- Carries a dial scale's pan and passes its load down into the case.
- Datum: lower lever pivot for heights; the pan's centre for the rest.
- Pan: seat 150 mm up, two M2.5 screws 44 mm apart from above.
- Guide levers: 1.5 mm pins, 7 mm forward, at heights 0 and 92 mm; lever arms outside, inner faces 65.6 mm apart.
- Cross bar: 61.2 mm wide, fits inside; M3 screws from outside, 7.4 mm forward, at heights 8.1 and 14.9 mm.
- Knob bracket: 54 mm wide, fixed in the middle, under the pan.
- Case roof: underside 106.2 mm up; must stop the part after 2 mm of lift. Opening 74 mm wide, from 8 mm ahead to 19 mm behind centre; the part goes in from above.
- Load: 1 kg at worst, 58 mm to one side.
- 20,000 a year; visible above the roof.

The knob bracket fills the middle, so the load has to go round it on two legs. An inverted U, 65 mm wide, leaves 0.3 mm to each lever arm and fits the cross bar inside.

It is steel strip, 1.9 × 12.7 mm. A 1 kg parcel at the pan's side lies 26.5 mm outside a leg, and 260 N mm on 6.1 mm³, the section at a pan screw's hole, gives at most 43 MPa.

Below the roof, ears reach 11 mm forward to the pivots and bar screws. With the ears the legs are 17.4 mm deep, so they pass the 27 mm opening. The upper ears end 2 mm under the roof and form the lift stop.

A progressive die blanks and bends it. The 1.6 mm pivot holes are drilled in one jig after bending, because the bends would shift them out of line. Small collars under the top give the pan screws 2.5 mm of thread. Paint finishes it, with the pivot holes and the threads plugged: a coat of 0.04 mm would take 0.08 mm of the pins' 0.1 mm play.

The part in CadQuery (millimetres):

```python
"""Frame. Its legs' lower ends are on z = 0, 4 mm below the lower lever pivot; forward is -Y."""

from math import pi
import cadquery as cq

M3_CLEAR = 3.4
PIN_HOLE = 1.6
CASE_T = 0.76
TOP_Z = 140
MODULE = 0.3
TEETH = 22
PITCH_R = MODULE * TEETH / 2
UPPER_Z = 118
LOWER_Z = 26
LINK_ARM = 44
RACK_ARM = 65
STROKE = 2 * pi * PITCH_R * LINK_ARM / RACK_ARM  # the pan's travel for 200 g
LIFT = 2
FRAME_T, FRAME_W, FRAME_R, STRIP_W, PAN_Z = 1.9, 65, 2, 12.7, 183
PIN_FORWARD, EAR_FORWARD, FRAME_TAIL = 7, 11, 4
FRAME_COLLAR_H = 0.6  # gives the pan screws one diameter of thread
BAR_H = 16
BAR_AT = 7.5
BAR_SCREW_PITCH = 6.8
BAR_SCREW_Y = -7.4
PAN_SCREW = (2.5, 6)
PAN_SCREW_PITCH = 44
PIN_Z = UPPER_Z + STROKE / 2
LEVER_GAP = UPPER_Z - LOWER_Z
FRAME_Z = PIN_Z - LEVER_GAP - FRAME_TAIL


def channel(across, high, t, width, r):
    """A U of these outside sizes, open downwards, with inside radii r and its legs' ends on z = 0."""
    centered = (True, True, False)
    outside = cq.Workplane("XY").box(across, width, high, centered=centered).edges("|Y and >Z").fillet(r + t)
    inside = cq.Workplane("XY").box(across - 2 * t, width, high - t, centered=centered).edges("|Y and >Z").fillet(r)
    return outside.cut(inside)


FRAME_H = PAN_Z - FRAME_Z
FRAME_PINS = [(-PIN_FORWARD, FRAME_TAIL + z) for z in (0, LEVER_GAP)]
BAR_SCREWS = [(BAR_H + side * BAR_SCREW_PITCH) / 2 for side in (-1, 1)]

edge, shoulder = STRIP_W / 2, TOP_Z - CASE_T - LIFT - FRAME_Z  # the upper ears meet the roof when the pan is lifted
root, ear = shoulder + FRAME_R, -EAR_FORWARD

collars = (
    cq.Workplane("XY", origin=(0, 0, FRAME_H - FRAME_T))
    .rarray(PAN_SCREW_PITCH, 1, 2, 1)
    .circle((PAN_SCREW[0] + FRAME_T) / 2)
    .extrude(-FRAME_COLLAR_H)
)

# the legs inside the housing, with ears for the pins and the cross bar
side = cq.Workplane("YZ", origin=(-FRAME_W / 2, 0, 0))
leg = (
    side.polyline([
        (edge, 0), (edge, root), (-edge, root), (-edge, shoulder), (ear, shoulder), (ear, LEVER_GAP), (-edge, LEVER_GAP),
        (-edge, BAR_AT + BAR_H + 1), (ear, BAR_AT + BAR_H + 1), (ear, 0),
    ])
    .close()
    .extrude(FRAME_T)
    .edges("|X and (not >Z)")
    .fillet(1)
    .copyWorkplane(side)
    .pushPoints(FRAME_PINS)
    .circle(PIN_HOLE / 2)
    .cutBlind(FRAME_T)
    .copyWorkplane(side)
    .pushPoints([(BAR_SCREW_Y, BAR_AT + z) for z in BAR_SCREWS])
    .circle(M3_CLEAR / 2)
    .cutBlind(FRAME_T)
)

frame = (
    channel(FRAME_W, FRAME_H - root, FRAME_T, STRIP_W, FRAME_R)
    .translate((0, 0, root))
    .union(collars)
    .copyWorkplane(cq.Workplane("XY", origin=(0, 0, FRAME_H)))
    .rarray(PAN_SCREW_PITCH, 1, 2, 1)
    .hole(PAN_SCREW[0], FRAME_T + FRAME_COLLAR_H)
    .union(leg)
    .union(leg.translate((FRAME_W - FRAME_T, 0, 0)))
)

result = frame
```
